- Small pinion early in a servo's reduction, spinning at up to 3,900 rpm on a fixed, hardened Ø2.1 pin. Heights in mm from its lower end.
- A thin wheel, 1.0 wide, is fixed round it at heights 0 to 1.0 and brings in 0.07 N·m at stall.
- It drives a 48-tooth wheel, module 0.3, 20°, shifted −0.5, at 9.0 centre distance and heights 1.35 to 2.85. Ratio 4.
- Below is a bush face at −0.05; above, another gear's end at 3.05.
- Runs in grease, reversing constantly.
- Yearly quantity 5,000.

Only 0.35 mm separates the fixed wheel from the driven one, so a hob could never run out between them. I make the pinion on its own and hob its twelve teeth along the full 3.0 mm. The lowest 1.0 mm is turned down to 3.9 mm, and this toothed stub presses into the wheel.

The pin sets the limit on strength. A 2.12 mm bore under a 3.15 mm root circle leaves a rim of 0.5 mm, less than the height of a tooth. The teeth themselves are easy: 39 N at the tip of one tooth gives about 325 MPa at its root.

I choose 16MnCr5, hardened and ground, because the bore runs fast on a hard pin. Hardening can move the bore by a hundredth or two, as much as its 0.02 mm of play, so I ream it slightly under size before and hone it to 2.12 mm after. A small chamfer at the lower end helps it onto the pin.

The part in CadQuery (millimetres):

```python
"""First pinion."""

import math
import cadquery as cq

LEAD_IN = 0.2
PRESSURE_ANGLE, SHIFT, TOPPING, BACKLASH = 20, 0.5, 0.2, 0.01


class Gear:
    def __init__(self, module, teeth, shift, backlash, topping=0):
        self.module = module
        self.teeth = teeth
        self.shift = shift
        self.backlash = backlash
        self.topping = topping


PINION_1 = Gear(0.3, 12, SHIFT, BACKLASH, TOPPING)


def polar(r, degrees):
    return r * math.cos(math.radians(degrees)), r * math.sin(math.radians(degrees))


def tip_d(gear):
    return gear.module * (gear.teeth + 2 + 2 * (gear.shift - gear.topping))


def root_d(gear):
    return gear.module * (gear.teeth - 2.5 + 2 * gear.shift)


PIN_D = 2.1
PIN_PLAY = 0.02
WHEEL_1_W = 1.0
PINION_1_L = 3.0
STUB_1_D = 3.9
TOOTH_CHAMFER = 0.1


def half_tooth(gear, r):
    """Half the angle that a tooth spans at a radius; the flank is radial below the base circle."""
    alpha = math.radians(PRESSURE_ANGLE)
    pitch_r = gear.module * gear.teeth / 2
    thickness = gear.module * (math.pi / 2 + 2 * gear.shift * math.tan(alpha)) - gear.backlash
    roll = math.acos(min(1, pitch_r * math.cos(alpha) / r))
    return math.degrees(thickness / (2 * pitch_r) + math.tan(alpha) - alpha - math.tan(roll) + roll)


def teeth_outline(gear):
    """A spur gear with a tooth on +X."""
    root, tip, pitch = root_d(gear) / 2, tip_d(gear) / 2 + 0.01, 360 / gear.teeth
    start = gear.module * gear.teeth / 2 * math.cos(math.radians(PRESSURE_ANGLE))
    middle = 0.6 * start + 0.4 * tip
    foot, waist, crest = (half_tooth(gear, r) for r in (start, middle, tip))
    outline = cq.Workplane("XY").moveTo(*polar(root, -foot))
    for k in range(gear.teeth):
        angle = k * pitch
        outline = (
            outline.lineTo(*polar(start, angle - foot))
            .threePointArc(polar(middle, angle - waist), polar(tip, angle - crest))
            .lineTo(*polar(tip, angle + crest))
            .threePointArc(polar(middle, angle + waist), polar(start, angle + foot))
            .lineTo(*polar(root, angle + foot))
            .lineTo(*polar(root, angle + pitch - foot))
        )
    return outline.close()


def turned_outline(points):
    """Half a section, from (diameter, height) pairs."""
    return cq.Workplane("XZ").polyline([(d / 2, z) for d, z in points]).close()


def pinion_section(gear, length, bore, stub_d, stub_l):
    """A pinion's blank, its stub at the bottom; the bore has a lead-in at that end."""
    tip, c = tip_d(gear), TOOTH_CHAMFER
    return [(bore, c), (bore + 2 * c, 0), (stub_d - 2 * LEAD_IN, 0), (stub_d, LEAD_IN), (stub_d, stub_l), (tip, stub_l),
            (tip, length - c), (tip - 2 * c, length), (bore, length)]


PINION_1_SECTION = pinion_section(PINION_1, PINION_1_L, PIN_D + PIN_PLAY, STUB_1_D, WHEEL_1_W)

teeth = teeth_outline(PINION_1).extrude(PINION_1_L)
result = turned_outline(PINION_1_SECTION).revolve(360, (0, 0, 0), (0, 1, 0)).intersect(teeth)
```
